Each end of a heavy ring-shaped sound projector needs a stand on a flooded sled, 20 stands a year. Taking the projector's axis and end face as datum, it has a 150 mm spigot 4 mm long, a body of 230 diameter and a 130 bore that must stay open; four M10 tie rods at ±92 across and ±92 up run to the stand at the other end, and two rubber mounts with M8 threads have their tops 126 below the axis, 38 out from the end face and 170 apart. Cables of up to 12 mm pass along both sides in bought slit grommets (28 bore, for a 36 hole in 4 mm sheet) and must go in without being threaded through; everything stays within 193 of a line 45 below the axis, and a 3 g landing puts 590 N on each stand.

An upright face and a foot are one sheet with one bend, so this is 4 mm 316, laser cut and folded. The thickness suits both the grommets and the spigot's length.

A 150.6 mm hole centres the projector on its spigot and leaves the bore open. The tie rods clamp the two stands against its ends through 11 mm holes. The foot turns away from the projector, so its mount screws can be reached from above.

The foot is 218 mm wide. At 3 g, 590 N acts 36 mm from the mounts: 21 Nm over 581 mm³ gives 36 MPa.

Wings at the height of the axis hold the grommets, 146 mm out. A 14 mm slot opens each hole sideways, so a 12 mm cable is laid in with its plug already on. The wing tips come to 182 mm from the line that limits the room.

CAD program (build123d, mm):

```python
"""Projector support. The projector bears on x = 0, its axis 45 above z = 0, the line that limits the room; the foot turns away from it. The harness is laid into the wings from the side."""

from build123d import *

DECK_Z = -110
DECK_T = 4
DECK_TOP = DECK_Z + DECK_T
PROJECTOR_Z = 45
PROJECTOR_SPIGOT = 150
SUPPORT_R = 115
TIE_AT = 92
TIE_EAR = 17
WING_Y = 146
WING_R = 29
WING_HOLE = 36
WING_SLOT = 14
FOOT_HALF, FOOT_L, FOOT_HOLE, STEEL_BEND = 109, 60, 38, 5
MOUNT_H = 25
MOUNT_Y = 85
FOOT_Z = DECK_TOP + MOUNT_H
CLEAR = {3: 3.4, 4: 4.5, 5: 5.5, 6: 6.6, 8: 9, 10: 11, 12: 13.5, 16: 17}


def corners(x, y):
    return [(-x, -y), (x, -y), (-x, y), (x, y)]


def folded(points, radius, thickness, plane):
    """The section of a folded sheet, from the corners of its middle line."""
    with BuildSketch(plane) as section:
        with BuildLine():
            FilletPolyline(*points, radius=radius + thickness / 2)
        trace(line_width=thickness)
    return section.sketch


TIES = [(y, PROJECTOR_Z + z) for y, z in corners(TIE_AT, TIE_AT)]


def support_outline(bottom, plane=Plane.XY):
    """The upright of a projector support, from a height upward."""
    with BuildSketch(plane) as outline:
        with Locations((0, PROJECTOR_Z)):
            Circle(SUPPORT_R)
            RectangleRounded(2 * (TIE_AT + TIE_EAR), 2 * (TIE_AT + TIE_EAR), TIE_EAR)
            SlotCenterToCenter(2 * WING_Y, 2 * WING_R)
        with Locations((0, bottom)):
            Rectangle(2 * FOOT_HALF, PROJECTOR_Z - bottom, align=(Align.CENTER, Align.MIN))
        with Locations((0, PROJECTOR_Z)):
            Circle(PROJECTOR_SPIGOT / 2 + 0.3, mode=Mode.SUBTRACT)
        with Locations((-WING_Y, PROJECTOR_Z), (WING_Y, PROJECTOR_Z)):
            Circle(WING_HOLE / 2, mode=Mode.SUBTRACT)
        with Locations((-WING_Y - WING_R, PROJECTOR_Z), (WING_Y + WING_R, PROJECTOR_Z)):
            Rectangle(2 * WING_R, WING_SLOT, mode=Mode.SUBTRACT)
        with Locations(*TIES):
            Circle(CLEAR[10] / 2, mode=Mode.SUBTRACT)
    return outline.sketch


heel = FOOT_Z + DECK_T + STEEL_BEND
with BuildPart() as support:
    extrude(support_outline(heel, Plane.YZ), DECK_T, dir=(1, 0, 0))
    extrude(folded([(DECK_T / 2, heel + 1), (DECK_T / 2, FOOT_Z + DECK_T / 2), (FOOT_L, FOOT_Z + DECK_T / 2)], STEEL_BEND, DECK_T, Plane.XZ), FOOT_HALF, both=True)
    with Locations((FOOT_HOLE, -MOUNT_Y, FOOT_Z), (FOOT_HOLE, MOUNT_Y, FOOT_Z)):
        Hole(CLEAR[8] / 2, DECK_T)

result = support.part
```
